Please design the main housing of a guitar floor pedal, 10,000 a year. It carries all the controls, screens the circuit and takes a 500 N stamp on the foot switch.

Datum: floor level at the pedal's centre, x towards the foot end, in mm.

- Lid: meets the housing at z 4.5, #6-32 screws on a 101.5 x 51 grid.
- Potentiometers: M7 bushes at (-41, 0) and (-23.5, ±14), shoulders at z 30.2, locating tabs at (-41, 7.8), (-23.5, 6.2) and (-23.5, -21.8).
- Foot switch: M12 bush at (23.3, 0), 17 washer on top, shoulder with washer at z 28.6.
- Lamp: 3 diameter at (-11, 0).
- Two 9.5 jacks, level on a board that enters from below: x -3.3, z 20.4, one per long side, clamping between y 27.3 and 29.3.
- Remote jack: 9.5 thread, x 38, z 20.4, -y side.
- Power socket: M12, x 20, z 18.5, +y side.
- Faceplate: M3 screws, 97 x 46 grid, on top.

Plugs get knocked, and the outside gets scuffed. Stay within 125 x 66.

The housing has to be stiff, conductive and full of bosses, and 10,000 a year pays for a die, so I cast it in aluminium A380. It is 111 x 60 mm at the rim, with 1.5 degrees of draft.

End walls and top are 2 mm. The long walls are 2.6 mm, because they take the knocks on the plugs. From the jacks to the foot end the top thickens to 3.6 mm, which also meets the switch's shoulder. There 500 N gives about 47 MPa in the plate and roughly double at the hole, against a yield of 160.

The jacks are level but the walls lean, so each gets a 13.5 mm spot face outside and a milled flat inside. The flats run down to the rim, so the board can slide straight in.

Corner bosses take the lid screws, and thicker seats under the top take blind M3 threads. Holes are drilled after casting, with room for the coat. Textured powder covers the outside only; bare rim and insides keep the screen connected.

The part in FreeCAD (millimetres):

```python
"""Body, drawn with its rim at z = 0, which is 4.5 above the floor; JACK_Z and POWER_Z count from the floor."""

import math

import FreeCAD as App
import Part
from FreeCAD import Vector

LENGTH, WIDTH, HEIGHT, CORNER = 111, 60, 32.2, 4.5
LID_H = 4.5
SEAM = 0.3
TOP_EDGE = 2
DRAFT = 1.5
WALL, SIDE_WALL, INNER_CORNER, INNER_EDGE, BOSS_R = 2, 2.6, 1.8, 1, 3.5  # the long walls take knocks on the plugs
SEAT_R, SEAT_H = 2.4, 5.5  # seats under the faceplate screws
BRIDGE_X, BRIDGE_RAMP = -3, 15  # the top is thicker under the foot
BODY_H, CEILING = HEIGHT - LID_H, HEIGHT - WALL
SCREW_GRID = (101.5, 51)
SCREW_D = 3.505
SCREW_DRILL = 2.7
SCREW_THREAD = 7.5
SCREW_DRILLED = 10
PLATE_GRID = (97, 46)
BUTTON_D = 3
BUTTON_DRILL = 2.5
BUTTON_THREAD = 5.2
BUTTON_DRILLED = 6.2
POTS = {"Gain": (-41, 0, 90), "Level": (-23.5, -14, -90), "Tone": (-23.5, 14, -90)}
SWITCH_X, JACK_X, REMOTE_X, JACK_Z = 23.3, -3.3, 38, 20.4
LED_X, POWER_X, POWER_Z = -11, 20, 18.5
POT_HOLE, SWITCH_HOLE, LED_HOLE, JACK_HOLE, REMOTE_HOLE, POWER_HOLE = 7.5, 12.5, 3.4, 10.5, 10, 12.3  # with room for the coat
SPOT_Y = 29.3
SPOT_D = 13.5
FLAT_Y = 27.3
FLAT_W = 14
FLAT_R = 6
FLAT_DEEP = JACK_Z + FLAT_W / 2 - LID_H
POT_TAB_X = 7.8
TAB_HOLE = 3
SWITCH_CASE = (12, 13.4, 16)
SWITCH_LOCK = (12.2, 15, 0.5)
JACK_AXIS = 8.3
BOARD_TOP = JACK_Z - JACK_AXIS
SWITCH_TOP = BOARD_TOP + SWITCH_CASE[2]
BRIDGE_H = CEILING - SWITCH_TOP - SWITCH_LOCK[2]

TOP_HOLES = {POT_HOLE: [p[:2] for p in POTS.values()], SWITCH_HOLE: [(SWITCH_X, 0)], LED_HOLE: [(LED_X, 0)]}
SIDE_HOLES = [(-1, JACK_X, JACK_Z, JACK_HOLE), (-1, REMOTE_X, JACK_Z, REMOTE_HOLE),
              (1, JACK_X, JACK_Z, JACK_HOLE), (1, POWER_X, POWER_Z, POWER_HOLE)]
TAB_HOLES = [(x + POT_TAB_X * math.cos(math.radians(turn)), y + POT_TAB_X * math.sin(math.radians(turn)))
             for x, y, turn in POTS.values()]

UP, DOWN = Vector(0, 0, 1), Vector(0, 0, -1)


def rounded(corners, z):
    """A closed wire at height z around the corners (x, y, radius)."""
    points = [Vector(px, py, z) for px, py, _ in corners]
    arcs = []
    for i, (_, _, radius) in enumerate(corners):
        corner = points[i]
        start = corner + (points[i - 1] - corner).normalize() * radius
        end = corner + (points[(i + 1) % len(points)] - corner).normalize() * radius
        centre = start + end - corner
        middle = centre + (corner - centre).normalize() * radius
        arcs.append((start, middle, end))
    edges = []
    for i, (start, middle, end) in enumerate(arcs):
        edges.append(Part.LineSegment(arcs[i - 1][2], start).toShape())
        edges.append(Part.Arc(start, middle, end).toShape())
    return Part.Wire(edges)


def rectangle(length, width, radius, z):
    """A centred rectangle at height z, with rounded corners."""
    x, y = length / 2, width / 2
    return rounded([(x, y, radius), (-x, y, radius), (-x, -y, radius), (x, -y, radius)], z)


def outline(z, angle, screws, boss):
    """The plan of the room at height z, with rounded corners and a round notch for each boss."""
    shrink = z * math.tan(math.radians(angle))
    x, y = LENGTH / 2 - WALL - shrink, WIDTH / 2 - SIDE_WALL - shrink
    r, b = INNER_CORNER - shrink, boss + shrink
    u, v = screws[0] / 2 - b, screws[1] / 2 - b
    corners = [(x, v, r), (u, v, b), (u, y, r), (-u, y, r), (-u, v, b), (-x, v, r),
               (-x, -v, r), (-u, -v, b), (-u, -y, r), (u, -y, r), (u, -v, b), (x, -v, r)]
    return rounded(corners, z)


def top_edges(shape):
    return max(shape.Faces, key=lambda f: f.CenterOfMass.z).Edges


def bottom_edges(shape):
    return min(shape.Faces, key=lambda f: f.CenterOfMass.z).Edges


def room(high, angle, screws=SCREW_GRID, boss=BOSS_R, edge=INNER_EDGE):
    """The inside of the case between four screw bosses, narrowing from z = 0."""
    block = Part.makeLoft([outline(z, angle, screws, boss) for z in (0, high)], True, True)
    return block.makeFillet(edge, top_edges(block))


def bridge():
    """The space under the thicker top, from a ramp over the jacks to the end wall and down past the rim."""
    ramp = 2 * BRIDGE_H / math.tan(math.radians(BRIDGE_RAMP))
    profile = [(BRIDGE_X, 0), (BRIDGE_X + ramp, -2 * BRIDGE_H), (BRIDGE_X + ramp, -HEIGHT),
               (LENGTH, -HEIGHT), (LENGTH, 0), (BRIDGE_X, 0)]
    wire = Part.makePolygon([Vector(x, -WIDTH / 2, z) for x, z in profile])
    return Part.Face(wire).extrude(Vector(0, WIDTH, 0))


def make_body_casting():
    shrink = BODY_H * math.tan(math.radians(DRAFT))
    casting = Part.makeLoft([
        rectangle(LENGTH, WIDTH, CORNER, 0),
        rectangle(LENGTH - 2 * shrink, WIDTH - 2 * shrink, CORNER - shrink, BODY_H),
    ], True, True)
    casting = casting.makeFillet(TOP_EDGE, top_edges(casting))
    casting = casting.makeChamfer(SEAM, bottom_edges(casting))
    # full height up to the ramp, the lower ceiling beyond it
    foot = bridge().translated(Vector(0, 0, BODY_H - WALL))
    casting = casting.cut(room(BODY_H - WALL, DRAFT, screws=PLATE_GRID, boss=SEAT_R).cut(foot))
    casting = casting.cut(room(BODY_H - WALL - BRIDGE_H, DRAFT, screws=PLATE_GRID, boss=SEAT_R).common(foot))
    casting = casting.cut(room(BODY_H - WALL - SEAT_H, DRAFT))
    return casting.removeSplitter()


def grid(size):
    """The four corners of a centred rectangle."""
    return [(i * size[0] / 2, j * size[1] / 2) for i in (-1, 1) for j in (-1, 1)]


body = make_body_casting()
for d, places in [*TOP_HOLES.items(), (TAB_HOLE, TAB_HOLES)]:
    for x, y in places:
        body = body.cut(Part.makeCylinder(d / 2, 2 * WALL, Vector(x, y, BODY_H), DOWN))
for side, x, z, d in SIDE_HOLES:
    start = Vector(x, side * WIDTH / 2, z - LID_H)
    body = body.cut(Part.makeCylinder(d / 2, 2 * SIDE_WALL, start, Vector(0, -side, 0)))
for side in (-1, 1):
    spot = Vector(JACK_X, side * SPOT_Y, JACK_Z - LID_H)
    body = body.cut(Part.makeCylinder(SPOT_D / 2, WALL, spot, Vector(0, side, 0)))
flats = Part.Face(rectangle(FLAT_W + 2 * FLAT_R, 2 * FLAT_Y, FLAT_R, 0)).extrude(Vector(0, 0, FLAT_DEEP))
body = body.cut(flats.translated(Vector(JACK_X, 0, 0)))
for x, y in grid(PLATE_GRID):
    body = body.cut(Part.makeCylinder(BUTTON_D / 2, BUTTON_THREAD, Vector(x, y, BODY_H), DOWN))
    body = body.cut(Part.makeCylinder(BUTTON_DRILL / 2, BUTTON_DRILLED, Vector(x, y, BODY_H), DOWN))
for x, y in grid(SCREW_GRID):
    body = body.cut(Part.makeCylinder(SCREW_D / 2, SCREW_THREAD, Vector(x, y, 0), UP))
    body = body.cut(Part.makeCylinder(SCREW_DRILL / 2, SCREW_DRILLED, Vector(x, y, 0), UP))

result = body.removeSplitter()
Part.show(result)
```
